The last link of a robot arm presents a standard tool face and houses a small supply board. Heights are above the tool face.

- Tool side: ISO 9409-1-50-4-M6, with a 63 mm h8 spigot, a 31.5 mm H7 recess, four M6 threads on a 50 mm circle, the first on +x, and a 6 mm H7 pin hole on the same circle at 45°.
- Last joint, end face at 31 mm: socket 68 mm H6, 9.5 mm deep. The end face is flat only from 72.2 to 77 mm diameter; inside that, a 2.1 mm chamfer squeezes a 1.5 mm O-ring into the corner between spigot and shoulder. Twelve M3x8 countersunk screws point inward 5.8 mm above it, the first 15° from +x, and a 3 mm dowel lies on +x.
- Board: 54 mm across, with a notch 12 mm wide at 180° that clears the M8 socket, on 3 mm spacers, held by two M3x12 screws on a 42 mm circle at 112.5° and 292.5°.
- M8 panel socket at 180°, 18.5 mm up, with an 11 mm collar.
- Load: 5 kg, centred 50 mm below the face; 36 N m peak.
- IP54, in public view; 300 a year.

Nearly every surface is round about one axis and several are fits, so I turn the part in 6061-T6 and polish it, as visitors see it.

It is a cup. Its floor is 13 mm thick outside the recess: the M6 threads are 9 mm deep and drilled to 11, which leaves 2 mm closed, but only 0.5 mm at the tip, as the point of a 5 mm drill goes 1.5 mm deeper. So none of them opens into the wiring. The recess takes 6.5 mm of the floor's middle. Above it a 58 mm bore gives the board 2 mm all round.

The body is 69 mm across, which would miss the joint's flat end face altogether. A 75 mm collar, 2 mm thick, reaches out to it and is the shoulder that the screws pull against. Above the collar a spigot 9 mm long carries the twelve threads, 0.1 mm nearer the shoulder than the screws.

The M8 socket sits on a 12 mm flat, cut 1 mm deep for its collar, with 4.5 mm of wall behind.

The part in build123d (millimetres):

```python
"""Tool flange. z = 0 is the joint's end face, where the collar meets it; the tool face lies at z = -31."""

import math
from functools import cache
from types import SimpleNamespace
from build123d import *

FLANGE_REACH = 90  # J5's axis to the tool face
FIT = 0.03
SPIGOT_PLAY = 0.02
BOND = 0.05  # glue line of stators, rotors and output encoder rings; stators are cured at 80 C, so that a warm housing doesn't pull on it
LEAD_IN = 0.5
SPIGOT_LEAD_IN = 1
SOCKET_GAP = 0.5
BAND_THICK = 1
JOINT_GAP = 0.7  # between output flange and housing; the lengths that set it add up to 0.3 each way
CORD = 1.5
SLIDE_RING = 1
SEAL_AT = 3
SEAL_SQUEEZE = 0.25
POST = 12
GUARD_HIGH = 12
GUARD_GAP = 0.6
PLATE_THICK = 5.5
STAR_THICK = 1.5
LINING = 0.8
WASHER = 0.8
WASHER_WIDE = 3
WAVE_HIGH = 1.2
WAVE_WIDE = 2.5
WAVE_PLAY = 0.4
CLIP_DEEP = 0.5
RING_WIDE, RING_OVER, RING_UNDER, RING_GAP = 3.3, 1.5, 1.2, 0.4  # encoder rings, over and under their plate; each head is set against a feeler gauge
ENCODER_PLATE = 3
TAIL_WIDE = 4
BOARD = 1.6
DOWEL_D, DOWEL_GRIP = 3, 0.02  # clocks each link to the next: tight in the spigot, and driven through to part them
DOWEL_PLAY, DOWEL_FLOAT = 0.02, 1  # in the socket it lies in a slot along the link, and leaves the seating to the shoulder
DRAW = 0.1
SCREW_SINK = 0.2  # link screws and dowels below their groove's floor
PITCH = {2: 0.4, 3: 0.5, 4: 0.7, 6: 1, 8: 1.25}
CLEAR = {2: 2.4, 3: 3.4, 4: 4.5, 6: 6.6, 8: 8.5}
SUNK_HEAD = 2.24  # ISO 10642: head over thread
LIGHT = SimpleNamespace(name="Light", wire=1.4, lane=2.4, hole=11, plug="Power plug")  # 0.5 mm2 (AWG 20), from the elbow to the tool


def joint_size(**sizes):
    """A joint module along z, cap up and branch along +x, with the heights that follow from its sizes."""
    j = SimpleNamespace(**sizes)
    j.r, j.room = j.d / 2, j.d / 2 - j.wall
    j.groove = j.link - 2 * BAND_THICK
    j.screw_at = j.land + j.band / 2
    j.skirt_bore, j.cup_step = j.gear_flange + 0.6, j.gear_flange
    j.cup_long, j.seal_at = j.skirt - JOINT_GAP, j.skirt + SEAL_AT
    j.seal_floor = j.skirt_bore - 2 * (SLIDE_RING + CORD - SEAL_SQUEEZE)
    j.z_floor = j.spigot_long + SOCKET_GAP - j.out
    j.z_face = j.z_floor + j.floor
    j.z_seat = j.z_face + j.gear_out
    j.z_skirt = j.skirt - j.out
    j.z_gear_back = j.z_seat + j.gear_depth
    j.z_input = j.z_seat + j.gear_input
    j.z_stack = j.z_gear_back + 2 + j.coil
    j.z_relief, j.z_stack_end = j.z_stack - 4, j.z_stack + j.stack
    j.z_plate = j.z_stack_end + j.coil + 4
    j.z_deck = j.z_plate + PLATE_THICK
    j.z_star = j.z_deck + WASHER + LINING
    j.z_clip = j.z_star + STAR_THICK + LINING + WASHER + WAVE_HIGH
    j.z_encoder = j.z_deck + GUARD_HIGH
    j.z_ring = j.z_encoder - RING_UNDER - RING_WIDE
    j.z_tail = j.z_encoder + ENCODER_PLATE + j.tail_lip - TAIL_WIDE
    j.z_hub = j.z_encoder + ENCODER_PLATE + RING_OVER
    j.z_board = j.z_encoder + ENCODER_PLATE + POST
    j.z_boss = j.z_board + BOARD + POST
    j.coil_d = j.stator - 2 * j.stator_rim
    j.coil_bore = j.coil_d + 2
    j.from_front = j.stator < j.gear_body  # the stator goes in through the reducer's bore where it can
    j.pilot = j.coil_bore if j.from_front else j.stator + BOND
    j.plate_r, j.board_r = j.room - 0.4, j.post_r + 4
    j.wave_bore = j.bearing + WAVE_PLAY
    j.wave_outer = j.wave_bore + 2 * WAVE_WIDE
    j.washer = j.bearing + 2 * WASHER_WIDE
    j.clutch, j.clip_bore = j.bearing - FIT, j.bearing - 2 * CLIP_DEEP
    j.guard_r = j.star_r + GUARD_GAP
    j.pin_r = j.guard_r + 0.3  # the wall wraps more than half of the pin
    j.window = j.side.hole
    j.ring_bore = j.bearing + 3
    j.head_r = j.ring / 2 + RING_GAP
    j.lead_r = j.coil_d / 2 - 2
    return j


SMALL = joint_size(
    name="Small", d=78, wall=3, link=77, branch=49, out=59, rim=36, window_at=22,
    top=87, dome=6, corner=8, bead=4.2, strip=34, grooves=10, post_r=31.5, spread=1,
    spigot=68, spigot_bore=58, spigot_long=9, land=1.8, band=8, skirt=14, link_screw=(3, 8), link_screws=12,  # band wide enough for its screws
    # Reducer, motor and all that follows
    gear=14, gear_flange=70, gear_thick=7, gear_circle=64, gear_screw=(3, 12), gear_screws=8, gear_body=54, gear_depth=26, gear_out=19,
    gear_input=32.5, gear_bore=14, gear_shaft=18, output=45, output_circle=34, output_screw=(3, 10), output_screws=8, input=27, input_circle=20.5,
    gear_torque=10, rated=14, peak=36, gear_grams=(458, 142, 72), floor=5,
    stator=60, stack=10, coil=4.5, stator_bore=43, stator_rim=1.8, rotor_bore=33, wire=1.6, torque=0.5, rpm=4000, motor_grams=(68, 70, 54),
    bearing=30, bearing_outer=42, shaft_bore=26.5, waves=3, wave_thick=0.35, wave_force=28, tail_outer=18, tail_flange=19.5, tail_lip=0.8, loop=(18, 19, 8.5),
    ring=38, star_r=27.5, plate_screw_r=32.8, tube=13, tube_bore=9, journal=12, hub_screw=2, bar_r=None, centre=LIGHT, side=LIGHT, way_r=31.3,
    sockets={"centre power": (25.6, 3, 270), "side power": (18, 3, 90), "centre bus": (18.5, 12, 90), "side bus": (25.5, 12, 90), "brake": (18.3, -4.6, 0), "thermistor": (-25.5, -11.5, 0)})
PLATE_SCREW = (3, 12)
TOOL_LONG, TOOL_D, TOOL_COLLAR, TOOL_COLLAR_D, TOOL_FLOOR = FLANGE_REACH - SMALL.out, 69, 2, 75, 13
ISO_CIRCLE, ISO_SPIGOT, ISO_RECESS, ISO_PIN, ISO_DEEP = 50, 63, 31.5, 6, 6.5  # ISO 9409-1-50-4-M6
ISO_STEP = 6.5
ISO_PIN_ANGLE = 45
ISO_PIN_DEEP = 7
ISO_THREAD = 9
TOOL_SOCKET_AT, TOOL_SOCKET_ANGLE, TOOL_SOCKET_FLAT = 12.5, 180, 33.5  # M8 socket below the collar
TOOL_POST_R = 21
TOOL_POST_ANGLE = 112.5
SPACER_HIGH = 3
UP, DOWN = (Align.CENTER, Align.CENTER, Align.MIN), (Align.CENTER, Align.CENTER, Align.MAX)


def polar(r, angle, z=0):
    return Vector(r * math.cos(math.radians(angle)), r * math.sin(math.radians(angle)), z)


def half_section(points, plane=Plane.XZ):
    """The sketch of a turned shape, from its corners as (radius, height); a third number rounds a corner."""
    with BuildSketch(plane) as sketch:
        with BuildLine():
            Polyline([point[:2] for point in points], close=True)
        make_face()
        for r, z, radius in (point for point in points if len(point) > 2):
            fillet(sketch.vertices().sort_by_distance((r, z, 0))[0], radius)
    return sketch.sketch


@cache
def tapped_hole(m, deep):
    """A blind thread from z = 0 downward, drilled two pitches deeper."""
    with BuildPart() as hole:
        Cylinder(m / 2, deep, align=DOWN)
        Cylinder(round(m - PITCH[m], 1) / 2, deep + 2 * PITCH[m], align=DOWN)
    return hole.part


def thread_depth(screw, grip):
    return screw[1] - grip + 2 * PITCH[screw[0]]


def radial(j, angle):
    """On the groove's floor, z pointing outward."""
    return Location(Plane(polar(j.groove / 2 - SCREW_SINK, angle, j.screw_at), x_dir=(0, 0, 1), z_dir=polar(1, angle)))


def link_screw_places(j, socket=False):
    return [Pos(0, 0, 0 if socket else -DRAW) * radial(j, (k + 0.5) * 360 / j.link_screws) for k in range(j.link_screws)]


def spigot_outline(j):
    r = (j.spigot - SPIGOT_PLAY) / 2
    return [(r, 0), (r, j.spigot_long - SPIGOT_LEAD_IN), (r - SPIGOT_LEAD_IN, j.spigot_long)]


def radial_holes(j, socket):
    m, deep = j.link_screw[0], (j.groove - j.spigot_bore) / 2 + 1
    head, shank = SUNK_HEAD * m / 2, CLEAR[m] / 2 if socket else m / 2
    sunk = [(0, 2), (head + 0.6, 2), (head + 0.6, 0.6), (shank, shank - head)] if socket else [(0, 0), (shank, 0)]
    with BuildPart() as hole:
        revolve(half_section([*sunk, (shank, -deep), (0, -deep)]), Axis.Z)
    with BuildPart() as holes:
        with Locations(*link_screw_places(j, socket)):
            add(hole.part)
        with BuildSketch(Plane(radial(j, 0))):
            SlotCenterToCenter(DOWEL_FLOAT, DOWEL_D + DOWEL_PLAY) if socket else Circle((DOWEL_D - DOWEL_GRIP) / 2)
        extrude(amount=deep, both=True)
    return holes.part


TOOL_SOCKET = Plane(polar(TOOL_SOCKET_FLAT, TOOL_SOCKET_ANGLE, -TOOL_SOCKET_AT), x_dir=(0, 0, 1), z_dir=polar(1, TOOL_SOCKET_ANGLE))


def tool_flange_outline():
    face, r, iso, room = -TOOL_LONG, TOOL_D / 2, ISO_SPIGOT / 2, SMALL.spigot_bore / 2
    return [(0, face + TOOL_FLOOR), (0, face + ISO_DEEP), (ISO_RECESS / 2, face + ISO_DEEP), (ISO_RECESS / 2, face + LEAD_IN), (ISO_RECESS / 2 + LEAD_IN, face),
            (iso - LEAD_IN, face), (iso, face + LEAD_IN), (iso, face + ISO_STEP), (r - LEAD_IN, face + ISO_STEP), (r, face + ISO_STEP + LEAD_IN),
            (r, -TOOL_COLLAR - 2), (TOOL_COLLAR_D / 2, -TOOL_COLLAR), (TOOL_COLLAR_D / 2, 0), *spigot_outline(SMALL), (room, SMALL.spigot_long), (room, face + TOOL_FLOOR)]


with BuildPart() as flange:
    revolve(half_section(tool_flange_outline()), Axis.Z)
    add(radial_holes(SMALL, socket=False), mode=Mode.SUBTRACT)
    with Locations(Location((0, 0, -TOOL_LONG), (180, 0, 0))):
        with PolarLocations(ISO_CIRCLE / 2, 4):
            add(tapped_hole(6, ISO_THREAD), mode=Mode.SUBTRACT)
        with Locations(polar(ISO_CIRCLE / 2, -ISO_PIN_ANGLE)):
            Cylinder(ISO_PIN / 2, ISO_PIN_DEEP, align=DOWN, mode=Mode.SUBTRACT)
    with Locations((0, 0, TOOL_FLOOR - TOOL_LONG)):
        with PolarLocations(TOOL_POST_R, 2, TOOL_POST_ANGLE):
            add(tapped_hole(3, thread_depth(PLATE_SCREW, SPACER_HIGH + BOARD)), mode=Mode.SUBTRACT)
    with Locations(TOOL_SOCKET):
        Cylinder(6, 3, align=UP, mode=Mode.SUBTRACT)
        Cylinder(4, 8, align=DOWN, mode=Mode.SUBTRACT)

result = flange.part
```
